A robot's knee is worked by rods, and each rod end swings on a pin that stands out of an aluminium ear. This part is the running surface between pin and rod. The pin is 9.96 mm across and stands 12.1 mm out of the ear's face, with an M6 thread in its end; a screw there presses on the part through a washer 18 mm across. The rod is 10 mm thick and holds a needle bearing of 14 x 20 x 10 mm without an inner ring. It runs between two thrust washers, 15.1 mm inside, 22 outside and 0.5 thick, and must stay at least 1 mm clear of the ear. The rod pulls and pushes with up to 4.8 kN while it swings to and fro through 125°. 800 are needed a year.

Needles running straight on this part need a hard, ground surface, and soft bar would soon be dented. I turn it from 16MnCr5, case-harden it to 60 HRC and grind the 14 mm raceway and the 10 mm bore. The wall is 2 mm, so a 0.3 mm case on each face leaves a tough core of 1.4 mm.

The raceway is 11.1 mm long: 10 for the rod, 1 for both thrust washers and 0.1 of play. At its foot a 22 mm collar, 1.5 mm thick, backs the inner washer and holds the rod 2 mm off the ear. With the collar the part is 12.6 mm long, 0.5 more than the pin, so the screw clamps the sleeve and not the pin's end.

The collar also widens the foot on the ear. At 4.8 kN the rod tips it with about 34 N·m. A 22/10 mm ring stays closed to 3.3 mm times the clamping force, which asks for about 10.3 kN. That takes a high-strength M6 screw, tightened with care, so this joint is to be tested.

CAD program (CadQuery, mm):

```python
"""Knee sleeve. Its collar stands on the ear's face, which lies at z = 57; the pin points up."""

import cadquery as cq

FORK_X = 48
PIN_D = 10
RACE_D = 14
KNEE_PLANE = FORK_X + 9  # the ear's face
ROD_T, THRUST_T = 10, 0.5
COLLAR_D = 22
COLLAR_T = 1.5
RACE_START = KNEE_PLANE + COLLAR_T
RACE_END = RACE_START + ROD_T + 2 * THRUST_T + 0.1


def knee_sleeve_blank(stock=0):
    """Its ground outside is the needles' raceway."""
    bore_r = (PIN_D - stock) / 2
    race_r = (RACE_D + stock) / 2
    root = 0.5 - stock / 2
    return (
        cq.Workplane("XZ")
        .moveTo(bore_r, KNEE_PLANE + 0.3)
        .lineTo(bore_r + 0.3, KNEE_PLANE)
        .lineTo(COLLAR_D / 2, KNEE_PLANE)
        .lineTo(COLLAR_D / 2, RACE_START)
        .lineTo(race_r + root, RACE_START)
        .lineTo(race_r, RACE_START + root)
        .lineTo(race_r, RACE_END - 0.3)
        .lineTo(race_r - 0.3, RACE_END)
        .lineTo(bore_r, RACE_END)
        .close()
        .revolve(360, (0, 0, 0), (0, 1, 0))
    )


result = knee_sleeve_blank()
```
